Please design the panel that holds a lot card on the back of a wafer pod. It takes either a 105 × 74 mm or an 88 × 64 mm card, 0.5 mm thick, slipped in from above. Slot marks on the pod behind it, 56 to 62 mm either side of the centre line, must stay readable.

Heights are from the pod's underside. Two bosses stand 6 mm off the pod's flat rear panel, at height 130 and 40 mm either side of centre, with M5 inserts. Two upright rails leave 128.2 mm between them, and lugs limit the height to 226 mm. At the bottom, the base has two pockets, open to the rear and below: centred 56 mm either side, 15 mm wide, with a roof at height 6.5, and reaching 8 mm in from the panel.

It is washed at up to 70 °C. 20,000 a year.

The marks lie behind the panel, so it is clear polycarbonate from a polished tool. The price is that clear material does not dissipate static, which is acceptable outside the pod.

The plate is 2.5 mm thick and 128 mm wide, which just fits between the rails. Two feet enter the base's pockets, and two M5 screws hold the panel. Rims 1.8 mm thick and 5 mm deep stiffen the long edges.

The cards use two nested channels. The inner one is 90 mm wide with 0.9 mm under its lips. The outer is 106 mm wide, and its card passes over the inner lips through a gap of 1.1 mm. Both stand on one ledge. Behind every lip the plate has a window, through which the core forms the lip's underside, so the tool needs no slides. The gate is on the lower edge. The top edge dips in the middle, and there is a round hole and a tapered window.

CAD program (CadQuery, mm):

```python
"""Card holder, drawn upright: y is the height above the pod's underside, and z points away from the pod, from 0 at the bosses' faces.

REAR and CARD_Y are places along the pod's own front-to-rear axis.
"""

import math
import cadquery as cq

DRAFT = 1
SLOPE = math.tan(math.radians(DRAFT))
PLAY = 0.2


def both(*places):
    """These places, and their mirror images across x = 0."""
    return [(side * x, y) for x, y in places for side in (1, -1)]


def symmetric(*half):
    """A whole outline from its right half."""
    return [*half, *((-x, y) for x, y in reversed(half) if x)]


def span(x0, x1, y0, y1):
    return [(x0, y0), (x1, y0), (x1, y1), (x0, y1)]


M5_CLEAR = 5.5
REAR = -171
BRIDGE_X = 56
CARD_Y, CARD_T, CARD_RIM, CARD_X, CARD_TOP, CARD_FOOT = -177, 2.5, 5, 64, 225.5, 3.5
CARD_SCREWS, CARD_HOLE_Z, CARD_HOLE_D, CARD_LEDGE = both((40, 130)), 128, 20, 46.5
CARD_SIDE = [(CARD_X - 4, CARD_FOOT), (CARD_X - 4, 15), (CARD_X, 24)]
CARD_WINDOW, CARD_DIP, DIP_R, CARD_WALL = symmetric((24.5, 49.5), (9.5, 80)), 10, 50, 1.8
CARD_LIP, CARD_LIP_T, CARD_FRAMES = 5, 1.5, [(53, 123, 92, 3.5), (45, 113, 80, 0.9)]  # half width, top, top of the lips, room under them
EJECTOR_MARKS = both((56, 215), (56, 168), (56, 37), (12, 39))


def posts(places, d, start, end, draft=DRAFT):
    """Round bosses or cored holes: d across at start, narrowing toward end."""
    return (
        cq.Workplane("XY")
        .workplane(offset=start)
        .pushPoints(places)
        .circle(d / 2)
        .extrude(end - start, taper=draft)
    )


def holes(places, d, start, end):
    return posts(places, d, start, end, draft=0)


def pads(outlines, start, end, plane="XY", draft=DRAFT):
    """Pads or pockets: these outlines at start, narrowing toward end."""
    body = cq.Workplane(plane).workplane(offset=start)
    for outline in outlines:
        body = body.polyline(outline).close().extrude(end - start, taper=draft)
    return body


def around(places, w, h):
    return [span(x - w / 2, x + w / 2, y - h / 2, y + h / 2) for x, y in places]


def paired(*outlines):
    return [[(side * x, y) for x, y in outline][::side] for outline in outlines for side in (1, -1)]


def make_card_holder():
    face = CARD_T
    dip = cq.Workplane("XY").center(0, CARD_TOP - CARD_DIP + DIP_R).circle(DIP_R).extrude(face)
    holder = (
        cq.Workplane("XY")
        .polyline(symmetric(*CARD_SIDE, (CARD_X, CARD_TOP)))
        .close()
        .extrude(face)
        .cut(dip)
        .edges("|Z")
        .edges(cq.selectors.BoxSelector((-31, CARD_TOP - 1, -1), (31, CARD_TOP + 1, face + 1)))
        .fillet(20)
    )

    # Rims along both edges, outward and toward the shell
    edge = [*CARD_SIDE, (CARD_X, CARD_TOP - 2)]
    gap = REAR - CARD_Y - PLAY
    holder = (
        holder
        .union(pads(paired([*edge, *((x - CARD_WALL, y) for x, y in reversed(edge))]), face, face + CARD_RIM))
        .union(pads(paired(span(CARD_X - CARD_WALL, CARD_X - 0.2, 36, CARD_TOP - 2)), 0, -gap))
        .union(pads(around(both((BRIDGE_X - 2, CARD_FOOT + 1.4)), 10, 2.8), 0, -gap - 7))
    )

    # Two nested card frames, each with lips over windows
    for x, top, lip, room in CARD_FRAMES:
        under, over = face + room, face + room + CARD_LIP_T
        frame = paired(span(x, x + CARD_WALL, lip, top), span(6, x + CARD_WALL, top - CARD_WALL, top))
        lips = paired([(x, face), (x + CARD_WALL, face), (x + CARD_WALL - 0.1, over), (x - CARD_LIP, over), (x - CARD_LIP, under), (x - 0.1, under)])
        holder = (
            holder
            .union(pads(frame, face, face + 1, draft=0))
            .union(pads(lips, 1 - CARD_LEDGE, -lip, plane="XZ", draft=0))
            .cut(pads(paired(span(x - CARD_LIP, x, CARD_LEDGE - 1, lip)), 0, face, draft=0))
        )
    top = CARD_FRAMES[1][1]
    notch = paired([(0, top - 9), (4, top - 8), (7.5, top - CARD_WALL), (6, top), (3, top - 6.5), (0, top - 7)])
    holder = holder.union(pads(notch, face, face + 1, draft=0))

    # Ledge for the cards, middle rib, round hole with its collar, window and slits
    x = CARD_FRAMES[0][0] + CARD_WALL
    window = pads([CARD_WINDOW], 0, face, draft=0).edges("|Z").fillet(2.5)
    slits = [span(-0.9, 0.9, CARD_WINDOW[1][1] - 1, top - 9), span(-4, 4, 14, 31.5)]
    return (
        holder
        .union(pads([span(-x, x, CARD_LEDGE - 3, CARD_LEDGE - 0.9)], face, face + CARD_RIM))
        .union(pads([span(-1.2, 1.2, CARD_FOOT, CARD_LEDGE - 2), span(-6, 6, 12, 33.5)], face, face + 2, draft=0))
        .union(posts([(0, CARD_HOLE_Z)], CARD_HOLE_D + 4, 0, -gap))
        .cut(posts([(0, CARD_HOLE_Z)], CARD_HOLE_D + 2 * gap * SLOPE, -gap, 0))
        .cut(holes([(0, CARD_HOLE_Z)], CARD_HOLE_D, 0, face + 1))
        .cut(window)
        .cut(pads(slits, face + 2, 0))
        .cut(holes(CARD_SCREWS, M5_CLEAR, 0, face))
        .cut(holes(EJECTOR_MARKS, 8, 0, 0.2))
    )


result = make_card_holder()
```
